A hinge pin tends to climb as the door swings. This small part stops it, and gives way when a fitter taps the pin from below.

It travels in a groove of the pin, 8.2 mm in diameter and 0.8 mm wide; the pin itself is 9.425 mm. On the way in it passes a 9.525 mm bore whose two ends open at 14° from the axis, to 10.7 mm. In service it must rest against the lower of these cones and still be backed by the groove's lower flank. To fit it, a worker springs it over the pin's tapered tail. It sits in oil, out of sight, and we use 500,000 a year.

Less than one turn of round spring wire does the job, and it is cheap to wind: coil, cut, relieve the stresses, oil. Round wire slides on the cones in both directions.

The groove is 0.61 mm deep, so 0.6 mm wire just disappears into it. Squeezed to the 9.525 mm bore, the ring is 8.33 mm inside and clears the groove's floor.

Seated, it measures 9.3 mm through the wire's middle, so 9.9 mm outside. It then overlaps the bore by 0.19 mm a side, which is what stops the pin. The wire's middle stays inside the pin's 9.425 mm diameter, so the groove's flank pushes squarely on it rather than wedging it outward.

The ring covers 325°. The gap is 2.8 mm along the wire's middle, and closing into the bore takes up 1.2 mm, so the ends never meet. It is wound a little wider than it sits, to keep it pressed on the cone.

CAD program (OpenSCAD, mm):

```openscad
// Snap ring.

$fn = 96;

ring_wire = 0.6;
ring_d = 9.3;  // through the wire's middle, which stays inside the groove
ring_arc = 325;

module snap_ring() {
    rotate_extrude(angle = ring_arc)
        translate([ring_d / 2, 0])
            circle(d = ring_wire);
}

snap_ring();
```
